Design the door of an outdoor control cabinet on a wash gantry. It is sprayed daily and opened by service staff.

Positions are from the door's centre; depths are forward from the cabinet's front frame.
- The frame is 550 × 1,680 mm outside and 25 mm wide all round.
- Three weld-on hinges sit at one side, at mid-height and 690 mm above and below. Their flags lie against the door's edge, between 2.5 and 10 mm deep.
- A bought hollow seal, 12 mm wide and 14 mm high, is stuck inside the door, its centre 13 mm from the edge. It has to be squeezed by 2.5 mm and pushes back with 35 N/m.
- Two 22 mm quarter-turn locks sit 222 mm toward the free side, 450 mm up and down.
- A 22 mm stop button sits on the centreline, 150 mm up.
- An M6 earth stud with a 16 mm flange is welded to the inner face, 190 mm toward the hinges and 60 mm down. Its wire bonds the door to the cabinet.
- 300 a year.

The hinges need an edge to be welded to and the seal needs a set depth, so the door is a shallow pan. It is laser-cut from 1.5 mm DC01, folded on all four sides and powder-coated with its hinges and earth stud on. The stud's thread and flange are masked, as powder insulates.

It covers the frame's full 550 × 1,680 mm. The rim is 11 mm deep and stops 2 mm before the frame, so the outer face stands 13 mm forward and the inner face 11.5 mm. That squeezes the 14 mm seal by 2.5 mm. The rim also backs the hinge flags over nearly all their depth and stiffens the long edges against the seal.

On the free side that is not enough for the brief's two locks. The rim and its half of the sheet have a second moment of area of only 600 mm⁴, and the door would run on 390 mm past each lock. A steady 11 N from the seal at each free corner would lift it 7.6 mm; as the seal slackens, the corner would settle about 1.6 mm out, and only about 0.9 mm of squeeze would be left there. So the door takes four locks instead of two, 250 and 750 mm up and down. It runs on only 90 mm past the outer ones, and the free edge stays within about 0.2 mm. The cabinet's designer is asked for two more locks a door, 600 a year, and for all four at these heights. Their tongues catch behind the frame's side at any height, so the frame stays as it is.

The corners are left open. They lie outside the seal, so they need no welding. Five holes of 22.3 mm take the four locks and the stop button.

CAD program (CadQuery, mm):

```python
"""Door. Its outer face lies at y = 0, its rim toward -y."""

import cadquery as cq

THIN = 1.5
CABINET = (550, 229, 1680)
DOOR_DEEP = 11
LOCK_AT = [(222, z) for z in (-750, -250, 250, 750)]  # four, as the shallow rim can't hold the seal far from a lock
LOCK_D = 22
STOP_AT = (0, 150)


def folded(plane, w, deep, t, r, length):
    """Sheet of thickness t with a rim on two sides, w from the middle to its outside, and the inside radius r at each bend."""
    b = r + t
    return (
        cq.Workplane(plane)
        .moveTo(-w, -deep)
        .lineTo(-w, -b)
        .tangentArcPoint((-w + b, 0), relative=False)
        .lineTo(w - b, 0)
        .tangentArcPoint((w, -b), relative=False)
        .lineTo(w, -deep)
        .lineTo(w - t, -deep)
        .lineTo(w - t, -b)
        .tangentArcPoint((w - b, -t), relative=False)
        .lineTo(-w + b, -t)
        .tangentArcPoint((-w + t, -b), relative=False)
        .lineTo(-w + t, -deep)
        .close()
        .extrude(length, both=True)
    )


t, w, h = THIN, CABINET[0] / 2, CABINET[2] / 2
door = folded("XY", w, DOOR_DEEP, t, 2, h - 2 - t - 1)
door = door.union(folded("ZY", h, DOOR_DEEP, t, 2, w - 2 - t - 1))
holes = cq.Workplane("XZ").pushPoints([*LOCK_AT, STOP_AT]).circle((LOCK_D + 0.3) / 2).extrude(t)

result = door.cut(holes)
```
